A levelling rod on a palletizing robot needs a fixed anchor on the side of the turret. Your part stands on a machined round pad, 146 mm across, which we will drill and tap to suit.

Take the pad's centre as datum. The rod's pin lies 165 mm above it and points straight out from the turret. The pin has a 60 mm body, held over a length from 10 to 60 mm out from the pad's plane. Its 110 mm flange sits on the side toward the turret, with six M8 screws on an 86 mm circle. The turret's wall ends 80 mm above the pad's centre.

The rod pulls or pushes with up to 10 kN, at 107 mm out, in almost any direction across the pin. The pin's position sets how level the load hangs, so the part must go back to the same place after removal. 200 a year.

The anchor is a short, thick arm: a foot on the pad, and an eye for the pin above the turret's wall. Ductile iron, sand-cast, gives it in one piece, with a 42 mm thick web tapering slightly from foot to eye.

The eye is 118 mm across and faced on both sides to 50 mm, with a 60 mm bore and six M8 threads for the flange.

The rod's 10 kN twists the foot with 10 x 0.165 = 1.65 kN m. Four M16 screws on a 76 mm square sit 54 mm from its centre, so each sees 7.7 kN from the twist and 2.5 kN directly. Friction under tightened M16 screws of class 12.9 carries that. The overhang of 107 mm adds about 7 kN of tension to each of two screws. Their heads are sunk, leaving 35 mm of iron beneath.

Two reamed 12 mm holes, 84 mm apart, take locating pins, so the pin's axis returns to its place.

The part in FreeCAD (millimetres):

```python
"""Link bracket. The pad's centre, the brief's datum, lies at (-441, 70, -310); y points up, and -z out from the turret."""

import math
import FreeCAD as App
import Part
from FreeCAD import Vector

REAR_LEVER, REAR_ANGLE = 500, 152
DRAFT = 1.2
STOCK = 4
LEAD_IN = 1
M8_PITCH = 1.25
M8_TAP_DRILL = 6.8
M16_CLEAR = 17.5
CRANK_FACE = -185
CHEEK_UP = 125
LEVER = 50
PIN_BODY, PIN_BOSS, PIN_SCREW, PIN_SCREWS, PIN_CIRCLE = 60, 118, 8, 6, 86  # for the levelling rods' 10 kN
BELL_Z = -320
UP, DOWN = 1, -1
O = (0, 0)
SLOPE = math.tan(math.radians(DRAFT))


def polar(r, angle, at=O):
    return at[0] + r * math.cos(math.radians(angle)), at[1] + r * math.sin(math.radians(angle))


def circle_of(d, count, first=0, at=O):
    return [polar(d / 2, first + 360 * k / count, at) for k in range(count)]


def grid_of(wide, high, at=O):
    return [(at[0] + i * wide / 2, at[1] + j * high / 2) for i in (-1, 1) for j in (-1, 1)]


def bearing_to(a, b):
    return math.degrees(math.atan2(b[1] - a[1], b[0] - a[0]))


def outline(a, ra, b, rb, z):
    """A wire at height z, anticlockwise round two circles and along their common tangents."""
    way = bearing_to(a, b)
    lean = math.degrees(math.asin((ra - rb) / math.dist(a, b)))
    left, right = way + 90 - lean, way - 90 + lean
    a0, a1, a2 = [Vector(*polar(ra, angle, a), z) for angle in (left, way + 180, right)]
    b0, b1, b2 = [Vector(*polar(rb, angle, b), z) for angle in (right, way, left)]
    return Part.Wire([
        Part.Arc(a0, a1, a2).toShape(),
        Part.LineSegment(a2, b0).toShape(),
        Part.Arc(b0, b1, b2).toShape(),
        Part.LineSegment(b2, a0).toShape(),
    ])


def slab(a, ra, b, rb, z0, z1, parting, edge):
    """An outline that is widest at the parting and drafted toward z0 and z1, where its edges are rounded."""
    rims = []
    for z in (z0, parting, z1):
        inset = abs(z - parting) * SLOPE
        rims.append(outline(a, ra - inset, b, rb - inset, z))
    piece = Part.makeLoft(rims, True, True)
    ends = [e for e in piece.Edges if min(abs(e.CenterOfMass.z - z) for z in (z0, z1)) < 1e-3]
    return piece.makeFillet(edge, ends)


def boss(side, d, root, level, at):
    """A drafted round boss, faced at level; its casting is d across at the tip, STOCK beyond."""
    height = abs(level - root)
    return Part.makeCone(d / 2 + (height + STOCK) * SLOPE, d / 2 + STOCK * SLOPE, height,
                         Vector(*at, root), Vector(0, 0, side))


def rim(side, level, d, at):
    """The chamfer round a faced boss."""
    place, inward = Vector(*at, level), Vector(0, 0, -side)
    ring = Part.makeCylinder(d / 2 + 2 * LEAD_IN, 2 * LEAD_IN, place, inward)
    return ring.cut(Part.makeCone(d / 2 - LEAD_IN, d / 2 + LEAD_IN, 2 * LEAD_IN, place, inward))


def stepped(level, d, depth, inner, drill_depth, points):
    """Tapped or reamed holes, down from level, with the drilled hole and its point below."""
    down = Vector(0, 0, -1)
    chips = []
    for x, y in points:
        chips += [
            Part.makeCylinder(d / 2, depth, Vector(x, y, level), down),
            Part.makeCylinder(inner / 2, drill_depth - depth, Vector(x, y, level - depth), down),
            Part.makeCone(inner / 2, 0, 0.3 * inner, Vector(x, y, level - drill_depth), down),
        ]
    return chips


FAR_CHEEK = CRANK_FACE - CHEEK_UP
BRACKET_PAD = (-441, 70)
BRACKET_SCREWS, BRACKET_DOWELS = grid_of(76, 76, BRACKET_PAD), circle_of(84, 2, 0, BRACKET_PAD)
REAR_PIN = polar(REAR_LEVER, REAR_ANGLE)
BELL_FAR = BELL_Z - LEVER
BELL_PARTING = BELL_Z - LEVER / 2
BRACKET_FOOT = 140

bracket = slab(BRACKET_PAD, 74, REAR_PIN, 66, BELL_FAR + 4, BELL_Z - 4, BELL_PARTING, edge=2)
bracket = bracket.multiFuse([
    boss(UP, BRACKET_FOOT, BELL_PARTING, FAR_CHEEK, BRACKET_PAD),
    boss(UP, PIN_BOSS, BELL_PARTING, BELL_Z, REAR_PIN),
    boss(DOWN, PIN_BOSS, BELL_PARTING, BELL_FAR, REAR_PIN),
]).removeSplitter()

# The bore and the screws for the pin
down = Vector(0, 0, -1)
pin_place = Vector(*REAR_PIN, BELL_Z)
bore = Part.makeCylinder(PIN_BODY / 2, LEVER + 0.5, pin_place, down)
lead_in = Part.makeCone(PIN_BODY / 2 + LEAD_IN, PIN_BODY / 2, LEAD_IN, pin_place, down)
cuts = [bore.fuse(lead_in)]
tap_depth = 2 * PIN_SCREW + 2
cuts += stepped(BELL_Z, PIN_SCREW, tap_depth, M8_TAP_DRILL, tap_depth + 3 * M8_PITCH,
                circle_of(PIN_CIRCLE, PIN_SCREWS, 0, REAR_PIN))

# The pad's screws, sunk from the far side, and its dowels
for x, y in BRACKET_SCREWS:
    cuts.append(Part.makeCylinder(26 / 2, 22, Vector(x, y, BELL_FAR + 3)))
    cuts.append(Part.makeCylinder(M16_CLEAR / 2, 37, Vector(x, y, FAR_CHEEK), down))
cuts += stepped(FAR_CHEEK, 12, 17, 12 - 0.2, 17 + 0.5, BRACKET_DOWELS)

cuts.append(rim(UP, FAR_CHEEK, BRACKET_FOOT, BRACKET_PAD))
for side, level in ((UP, BELL_Z), (DOWN, BELL_FAR)):
    cuts.append(rim(side, level, PIN_BOSS, REAR_PIN))

for chip in cuts:
    bracket = bracket.cut(chip)

result = bracket.removeSplitter()
Part.show(result)
```
